This part carries a home battery's main fuse behind a hatch in the steel side.

- Datum: hatch centre on the panel's inner face; x to the rear, y up, depth inward.
- Two welded M6 studs at x = ±70, 16 mm long, with a flange 7.5 mm across and 1 mm high at the root; their spacing varies by tenths.
- Between them lies the hatch's frame, 112 x 62 mm, 2 mm thick.
- Two copper bars, 20 x 3 mm, front faces 23.5 mm deep, leave upward. Their holes: 8.4 mm at (±25.4, 0), 3.4 mm at y = 17.
- M8 bolts from behind, heads 13 mm across flats and 5.3 mm high. Nuts are turned from the front; bolts and bars stay put without them.
- Catch dropped nuts under the insulating sleeve (underside y = -18.8, end 20.5 mm deep). Hatch nuts at (±41, -17.5) reach 8.5 mm.
- The cells' straps start 41.8 mm deep.
- 160 A; air about 83 °C, estimated.
- 10,000 a year.

PA6-GF30 V0 insulates, resists fire and stays stiff beside a hot bolted joint. The holder is injection moulded as a trough with 3 mm walls, whose legs straddle the hatch's frame with 2 mm to spare. Its top is open, so both bars leave upward.

Each bar lies on a 20 mm boss with a hexagonal pocket, 13.4 mm across flats and 6 mm deep. The 5.3 mm bolt head sits in it and can't turn. It bears on the bar itself, so no plastic is clamped in the current joint. A tapping screw in an 8 mm boss holds each bar down, and with it the bolt, while the nuts are off.

A ledge closes the bottom; draft thins it from 3 mm at the root to 2.1 mm at the rim. It overlaps the sleeve by 11 mm in depth and stops 1 mm short of the hatch nuts.

The feet have 8 mm slots, open at the ends. They take up the studs' spacing and leave no knit line under the nuts.

The model, in CadQuery:

```python
"""Fuse holder. Strip holder 50.8: a trough on two studs of the right side, with pockets for the heads of the fuse bolts.

Z = 0 is the panel's outer face, 1.5 mm outside the brief's datum, and Z points out of the cabinet: a depth d in the brief is z = -1.5 - d here.
"""

import math

import cadquery as cq

SIDES = (-1, 1)
HEX_HEAD = {6: (10, 4), 8: (13, 5.3)}
STUD_HOLE = 8
HARD_PILOT = 2.5
DRAFT = 1
SHEET = 1.5
HATCH_FRAME = (112, 62, 4)
FUSE_PITCH = 50.8
Z_FUSE = -25
HOLDER_STUD, HOLDER_BACK, HOLDER_WALL, HOLDER_H, HOLDER_SCREW_Y = 70, -37, 3, 46, 17
HOLDER_LEDGE, HOLDER_BOSSES = 24, (20, 8)  # under the fuse bolts and the bars' screws
HOLDER_LEG, HOLDER_END = HATCH_FRAME[0] / 2 + 3.5, HOLDER_STUD + 10
BAR_T = 3


def holder_section():
    """The section of the fuse holder's trough, with sharp bends."""
    foot, back = -SHEET - HOLDER_WALL / 2, HOLDER_BACK + HOLDER_WALL / 2
    slope = 1.5 / (foot - back)
    half_wall = HOLDER_WALL / 2 * math.hypot(1, slope)

    def leg(z, side):
        return (HOLDER_LEG + slope * (z - foot) + side * half_wall, z)

    half = [
        leg(HOLDER_BACK, 1),
        leg(-SHEET - HOLDER_WALL, 1),
        (HOLDER_END, -SHEET - HOLDER_WALL),
        (HOLDER_END, -SHEET),
        leg(-SHEET, -1),
        leg(HOLDER_BACK + HOLDER_WALL, -1),
    ]
    return half + [(-x, z) for x, z in half[::-1]]


floor, seat = HOLDER_BACK + HOLDER_WALL, Z_FUSE - BAR_T
studs = [(side * FUSE_PITCH / 2, 0) for side in SIDES]
screws = [(x, HOLDER_SCREW_Y) for x, _ in studs]

# trough, with an inside bend radius of 1
holder = cq.Workplane("XZ").polyline(holder_section()).close().extrude(HOLDER_H / 2, both=True)
for radius, levels in (
    (1, (floor, -SHEET - HOLDER_WALL)),
    (1 + HOLDER_WALL, (HOLDER_BACK, -SHEET)),
):
    holder = (
        holder.edges("|Y")
        .filter(
            lambda e: abs(e.Center().x) < HOLDER_STUD
            and min(abs(e.Center().z - z) for z in levels) < 0.01
        )
        .fillet(radius)
    )

# ledge that reaches under the sleeve and catches a dropped nut
ledge_front, ledge_top = HOLDER_WALL - HOLDER_H / 2, floor - 1 + HOLDER_LEDGE
ledge = (
    cq.Workplane("XY", origin=(0, 0, floor - 1))
    .center(0, (ledge_front - HOLDER_H) / 2)
    .rect(2 * (HOLDER_LEG - 0.8), ledge_front + HOLDER_H)
    .extrude(HOLDER_LEDGE, taper=DRAFT)
)
envelope = (
    cq.Workplane("XY", origin=(0, 0, HOLDER_BACK))
    .rect(2 * HOLDER_END + 10, HOLDER_H)
    .extrude(-HOLDER_BACK, taper=DRAFT)
)
holder = holder.union(ledge).intersect(envelope)


def ledge_root(edge):
    """Whether the ledge meets the trough at this edge."""
    c = edge.Center()
    if abs(c.z - ledge_top) < 0.01:
        return abs(c.x) > 1
    return c.z < ledge_top and ledge_front - 0.5 < c.y < ledge_front + 0.1


holder = holder.edges().filter(ledge_root).fillet(0.8)

# bosses
for places, d in zip((studs, screws), HOLDER_BOSSES):
    holder = holder.union(
        cq.Workplane("XY", origin=(0, 0, floor))
        .pushPoints(places)
        .circle(d / 2)
        .extrude(seat - floor, taper=DRAFT)
    )
holder = (
    holder.edges()
    .filter(
        lambda e: abs(e.Center().z - floor) < 0.01
        and abs(abs(e.Center().x) - FUSE_PITCH / 2) < 0.01
    )
    .fillet(1)
)

# pockets for the bolt heads
head = HEX_HEAD[8][0] / 2 + 0.2
pockets = (
    cq.Workplane("XY", origin=(0, 0, seat))
    .pushPoints(studs)
    .polygon(6, 2 * head / math.cos(math.pi / 6))
    .extrude(floor - seat, taper=DRAFT)
)
holder = (
    holder.cut(pockets)
    .edges()
    .filter(
        lambda e: e.Center().z < seat - 0.1
        and 6 < math.hypot(abs(e.Center().x) - FUSE_PITCH / 2, e.Center().y) < 8
    )
    .fillet(0.8)
)

pilots = (
    cq.Workplane("XY", origin=(0, 0, seat))
    .pushPoints(screws)
    .circle(HARD_PILOT / 2)
    .extrude(-7.2)
)
# open slots take up the studs' spacing, and leave no knit line under the nuts
slots = (
    cq.Workplane("XY")
    .pushPoints([(-HOLDER_END, 0), (HOLDER_END, 0)])
    .slot2D(2 * (HOLDER_END - HOLDER_STUD) + STUD_HOLE, STUD_HOLE)
    .extrude(-SHEET - HOLDER_WALL)
)

result = holder.cut(pilots).cut(slots)
```
